- On a spectrophotometer's wavelength shaft, this part moves an arm that holds three coloured glasses, so that the right one is always in the beam.
- The shaft is 8 mm and turns 0.45 degrees per nm, anticlockwise from above as the wavelength rises, between stops at 346 and 1,024 nm.
- Glasses pass 330 to 420 nm (violet), 380 to 640 (green) and above 590 (red). Changes are due at 400 and 620 nm.
- The arm's pin is 4 mm across. Its centre must stand 18.4, 21.0 and 23.6 mm from the shaft's axis for violet, green and red, at 271, 272 and 273 degrees.
- A hub lies on top, with three M3 threads on an 8 mm radius, at 59, 179 and 299 degrees when set to 550 nm.
- The pin reaches 3.4 mm below the hub's face. Another cam lies underneath and must stay clear of it.
- The pin presses with 85 N mm / 32 mm = 2.7 N and slides.
- 3,000 a year.

A glass must stand still over its whole band, so the edge has three round dwells. Their radii are the pin's distances less its 2 mm radius: 16.4, 19.0 and 21.6 mm.

Between dwells lie two ramps, each 40 nm or 18 degrees long, from 380 to 420 and from 600 to 640 nm. In both spans the two neighbouring glasses pass the light, so a setting on a ramp still reads. A steeper ramp would push back harder on the user's setting.

The dwells run on to 320 and 1,050 nm, beyond both stops. The straight edge that closes the outline is therefore never under the pin. Corners have a 4 mm radius, twice the pin's, so it can follow the inner ones.

The plate is 4 mm aluminium: it covers the pin's 3.4 mm and keeps its tip 0.6 mm off the cam below. The blank is laser cut and the edge milled smooth for the sliding pin. Three 3.4 mm holes hold it to the hub. They are evenly spaced, so the plate also goes on 120 or 240 degrees out, or upside down, and then brings the wrong glass into the beam: 120 degrees is 267 nm. A line laser-marked on its top face therefore shows the right way. It lies at 119 degrees, from 13 to 18 mm off the axis, just outside the 24 mm hub, and the fitter sets it in line with the hub's set screw. With the plate upside down, the line is out of sight. It is 0.5 mm wide and 0.1 mm deep.

CAD program (CadQuery, mm):

```python
"""Filter cam. Three dwells, one for each filter."""

from math import acos, asin, atan2, cos, degrees, dist, radians, sin
import cadquery as cq


def polar(r, angle, about=(0, 0)):
    return about[0] + r * cos(radians(angle)), about[1] + r * sin(radians(angle))


def bearing(a, b):
    return degrees(atan2(b[1] - a[1], b[0] - a[0])) % 360


AXIS = (0, 0)
KNOB = (-124, 118)
BEAM_Y = 103
LOW_NM = 350
HIGH_NM = 1020
SET_NM = 550
BORE = 8
HUB_SCREW_R = 8
HUB_SCREW_ANGLES = (60, 180, 300)
DEGREES_PER_NM, END_NM = 0.45, (LOW_NM - 4, HIGH_NM + 4)  # the stops lie just beyond the scale
KNOB_RANGE = [DEGREES_PER_NM * (nm - SET_NM) for nm in END_NM]
FLAT_ANGLE = 180 - sum(KNOB_RANGE) / 2  # the stop stands on the +x side
CAM_T = 4
MARK_R, MARK_W, MARK_DEPTH = (13, 18), 0.5, 0.1  # laser-marked line, just outside the 24 mm hub
PIN_D = 4
ARM_T = 2
FILTER_PIVOT = (-92, BEAM_Y)
FILTER_LEVER = 32
FILTER_RHO = 21
FLAG_X = 3.8
FILTER_W = 8
FILTER_CHANGES = (400, 620)
FILTER_RAMP = 20
FILTER_STEP = degrees(asin(FILTER_W / (FLAG_X + ARM_T - FILTER_PIVOT[0])))
PIVOT_SPAN = dist(FILTER_PIVOT, KNOB)
LEVER_ANGLE = bearing(FILTER_PIVOT, KNOB) + degrees(acos((FILTER_LEVER**2 + PIVOT_SPAN**2 - FILTER_RHO**2) / (2 * FILTER_LEVER * PIVOT_SPAN)))


def hub_screws(turn=0):
    return [polar(HUB_SCREW_R, angle + turn) for angle in HUB_SCREW_ANGLES]


def on_cam(point, nm):
    """Where a follower's centre lies on a cam that is turned to this wavelength."""
    return polar(dist(KNOB, point), bearing(KNOB, point) - DEGREES_PER_NM * (nm - SET_NM))


def cam_plate(outline):
    return (
        outline.extrude(CAM_T)
        .edges("|Z")
        .fillet(4)
        .faces(">Z")
        .workplane(origin=(0, 0, CAM_T))
        .hole(BORE)
        .pushPoints(hub_screws(FLAT_ANGLE))
        .hole(2 * 1.7)
    )


limits = LOW_NM - 30, *FILTER_CHANGES, HIGH_NM + 30
dwells = []
for i in range(3):
    pin = polar(FILTER_LEVER, LEVER_ANGLE + (i - 1) * FILTER_STEP, FILTER_PIVOT)
    first, last = limits[i] + FILTER_RAMP * (i > 0), limits[i + 1] - FILTER_RAMP * (i < 2)
    dwells.append([polar(dist(KNOB, pin) - PIN_D / 2, bearing(AXIS, on_cam(pin, nm))) for nm in (first, (first + last) / 2, last)])

outline = cq.Workplane("XY").moveTo(*dwells[0][0])
for dwell, following in zip(dwells, dwells[1:] + dwells):
    outline = outline.threePointArc(dwell[1], dwell[2]).lineTo(*following[0])

# The fitter sets this line, on the top face, in line with the hub's set screw
mark = (
    cq.Workplane("XY")
    .box(MARK_R[1] - MARK_R[0], MARK_W, 2 * MARK_DEPTH)
    .translate((sum(MARK_R) / 2, 0, CAM_T))
    .rotate((0, 0, 0), (0, 0, 1), FLAT_ANGLE)
)

result = cam_plate(outline.close()).cut(mark)
```
